- Hinge for a flap that stops a moulder's feed when timber is too thick.
- Datum: the inner face of an upright guard sheet, 2 mm thick; the hinge's axis is square to it.
- The sheet has an 8 mm slot whose end is centred on the axis. It is the only support, and both its sides can be reached.
- The flap has two ears with 14.2 mm holes, at 3.2–6.2 mm and 167–170 mm from the datum. It must swing freely with little end play.
- A bought clamp collar, bore 14 mm and 11 mm wide, keeps the flap on.
- Load: at most 20 N at the outer ear.
- Wood dust; small swings, a few times a day.
- 360 a year.

The pin stands out from a thin sheet with nothing at its far end, so its foot matters most. A 22 mm head, 21 mm across inside its chamfer, bears on the sheet and bridges the 8 mm slot with 6.5 mm on each side. One M6 screw from outside draws it tight. Its own button head, 10.5 mm across, would catch only 1.25 mm of sheet on each side of the slot, and less if it sits off centre, so a large M6 washer, 18 mm across and 1.6 mm thick, goes under it and catches 5 mm on each side. The 20 N at 168 mm tries to tilt the pin, which adds about 320 N to the screw.

The head is 3 mm thick, so the first ear runs 0.2 mm clear of it. The shank is 13.96 mm, loose in the ears' 14.2 mm holes so that dust can't bind the flap, and a close fit for the collar. It is 183 mm long overall, which gives the collar its full width beyond the outer ear.

Bending is slight: 3,360 N mm on a 14 mm shank is about 12 MPa, with under 0.1 mm of sag. Mild steel is enough. It is turned from bar of the head's size, and the M6 thread is 14.4 mm deep in the head's end: the 16 mm screw reaches 12.4 mm into it through washer and sheet.

CAD program (OpenSCAD, mm):

```openscad
// Flap pin.

$fn = 96;

PITCH = 1;  // of the M6 thread
PLAY = 0.04;  // of a running fit, off the shaft

ROLLER_GUARD_T = 2;
FLAP_Y = [3.2, 170];
FLAP_PIN_D = 14;
FLAP_PLAY = 0.2;
FLAP_SCREW_D = 6;
FLAP_SCREW_LENGTH = 16;
FLAP_WASHER_T = 1.6;  // large M6 washer under the screw's head, over the slot

HEAD_D = 22;
HEAD_T = FLAP_Y[0] - FLAP_PLAY;
PIN_END = FLAP_Y[1] + 13;
LEAD = 0.5;
eps = 0.01;


// A turned piece along z: a head and a shaft, with both ends chamfered by lead.
module stepped(head_d, head_t, shaft_d, end, lead) {
    rotate_extrude()
        polygon([
            [0, 0],
            [head_d / 2 - lead, 0],
            [head_d / 2, lead],
            [head_d / 2, head_t],
            [shaft_d / 2, head_t],
            [shaft_d / 2, end - lead],
            [shaft_d / 2 - lead, end],
            [0, end]
        ]);
}

// A blind hole for a screw, up from z = 0.
module tapped(d, length, grip) {
    depth = length - grip + 2 * PITCH;
    translate([0, 0, -eps])
        cylinder(d = d, h = depth + eps);
}


difference() {
    stepped(HEAD_D, HEAD_T, FLAP_PIN_D - PLAY, PIN_END, LEAD);
    tapped(FLAP_SCREW_D, FLAP_SCREW_LENGTH, ROLLER_GUARD_T + FLAP_WASHER_T);
}
```
